A toy drone's propeller turns on this shaft, with a plastic gear fixed below and a plastic driver for the propeller above. Heights count from the shaft's lower end.

- Two plain bushes, bore 2.04 mm, at 6.5 to 8.5 mm and 32.5 to 34.5 mm.
- Gear: its hub surrounds the shaft from 0 to 6.25 mm and is fixed on first. The other end is then passed up through both bushes.
- Driver: pressed on last, from 34.75 mm upward. A screw on the same axis comes down to 40.1 mm.
- Neither plastic part may slip at 8.9 mN m or come off under 0.7 N of lift.
- Speed up to 5,700 rpm.
- A crash can push the propeller sideways with 20 N at 44.5 mm; the shaft must stay straight.
- It must not rust. 400,000 a year.

Bending in a crash sets the thickness; torque is trivial. Drawn 304 stainless wire of 2 mm fits the bushes with 0.04 mm of play, does not rust and is hard from drawing.

The upper end has to pass the bushes and still grip plastic. So both ends are reduced to 1.9 mm, over 5 mm for the gear and 3.5 mm for the driver, and knurled. The knurl bites into the hubs without growing past the bore. Both steps lie inside the hubs, clear of the bushes.

At the middle of the upper bush, 33.5 mm up, the knock gives 20 × 11 / 0.785 = 280 MPa, and at the thinner step above it 260 MPa. Drawn wire bears both.

The length of 39.3 mm stops 0.8 mm short of the screw. Bevelled ends lead into bushes and hubs. At this number, shearing wire and forming both ends cold wastes no metal, where turning would cut chips from each piece.

The model, in CadQuery:

```python
"""Rotor shaft."""

import cadquery as cq

SHAFT_D, SHAFT_END_D, SHAFT_L, GEAR_SEAT_L, ADAPTER_SEAT_L = 2, 1.9, 39.3, 5, 3.5
SHAFT_PROFILE = [  # radius and height; both ends are knurled, and thin enough to pass the bushes; both necks lie inside the hubs
    (0, 0),
    (SHAFT_END_D / 2 - 0.15, 0),
    (SHAFT_END_D / 2, 0.3),
    (SHAFT_END_D / 2, GEAR_SEAT_L),
    (SHAFT_D / 2, GEAR_SEAT_L + 0.1),
    (SHAFT_D / 2, SHAFT_L - ADAPTER_SEAT_L - 0.1),
    (SHAFT_END_D / 2, SHAFT_L - ADAPTER_SEAT_L),
    (SHAFT_END_D / 2, SHAFT_L - 0.3),
    (SHAFT_END_D / 2 - 0.15, SHAFT_L),
    (0, SHAFT_L),
]

shaft = cq.Workplane("XZ").polyline(SHAFT_PROFILE).close().revolve(360, (0, 0, 0), (0, 1, 0))

result = shaft
```
